Each air line of a robot tool changer has a small check valve that a sliding tube pushes open. This piece is its seat. Heights are from its lower face, which rests on a flat washer.

- It sits in a 7 mm bore, sealed by an O-ring 5.5 × 1.
- A cage with a 5.5 mm mouth must be held on it. The cage's foot is at 3.4 mm and closes that O-ring's room; its inner step is at 4.9 mm.
- The tube's stem, 2.9 mm across, slides through and is sealed by an O-ring 2.8 × 1 next to the washer.
- The poppet's rubber face, a ring from 2.4 to 4 mm across, comes to rest at 5.15 mm.
- Both O-rings must go on without being forced over an edge.
- Air at up to 0.7 MPa; closing force of a light spring.
- 1,800 a year.

Brass C360 turns cleanly, needs no coating in air and lets the stem slide. The piece comes off the lathe complete: rim, spigot and guide in one holding, so they run true, and the O-ring's gland from the other end.

A light spring must seal, so the rim is narrow. It runs from 3.0 to 3.6 mm across and stands at 5.3 mm, which presses it 0.15 mm into the rubber.

The lower flange is 6.9 mm across and 2 mm thick. Above it a 5.52 mm spigot takes the cage as a press fit. The gap between flange and cage is the outer O-ring's groove, 1.4 mm wide, so the ring simply drops over the spigot before the cage goes on.

The inner gland is open at the bottom, 4.6 mm across and 1.4 mm deep, and the washer closes it. The 3 mm bore above, 3.9 mm long, guides the stem.

CAD program (build123d, mm):

```python
"""Valve seat. Both O-rings go on straight: one over the spigot, one into the open gland."""

from build123d import *

EDGE = 0.3
PLAY = 0.05  # off the shaft of a running or slip fit
PRESS = 0.02
TUBE_DEPTH = 0.8
TUBE_W = 1.4
VALVE_BORE_D = 7
FINE_EDGE = 0.15
VALVE_D = VALVE_BORE_D - 2 * PLAY
VALVE_FLANGE_H, VALVE_SEAT_H, VALVE_RIM_D, VALVE_RIM_H = 2, 4.9, 3.6, 0.4
CAGE_MOUTH_D = 5.5
STEM_D = 3


def outline(points, plane=Plane.XZ):
    """A closed sketch; on the default plane, the half section of a turned piece."""
    return plane * Face(Wire.make_polygon(points))


spigot, gland, top = (CAGE_MOUTH_D + PRESS) / 2, STEM_D / 2 + TUBE_DEPTH, VALVE_SEAT_H + VALVE_RIM_H
with BuildPart() as seat:
    revolve(outline([
        (gland, EDGE), (gland + EDGE, 0), (VALVE_D / 2, 0), (VALVE_D / 2, VALVE_FLANGE_H), (spigot, VALVE_FLANGE_H),
        (spigot, VALVE_SEAT_H - EDGE), (spigot - FINE_EDGE, VALVE_SEAT_H),
        (VALVE_RIM_D / 2 + VALVE_RIM_H, VALVE_SEAT_H), (VALVE_RIM_D / 2, top), (STEM_D / 2, top), (STEM_D / 2, TUBE_W), (gland, TUBE_W),
    ]), Axis.Z)

result = seat.part
```
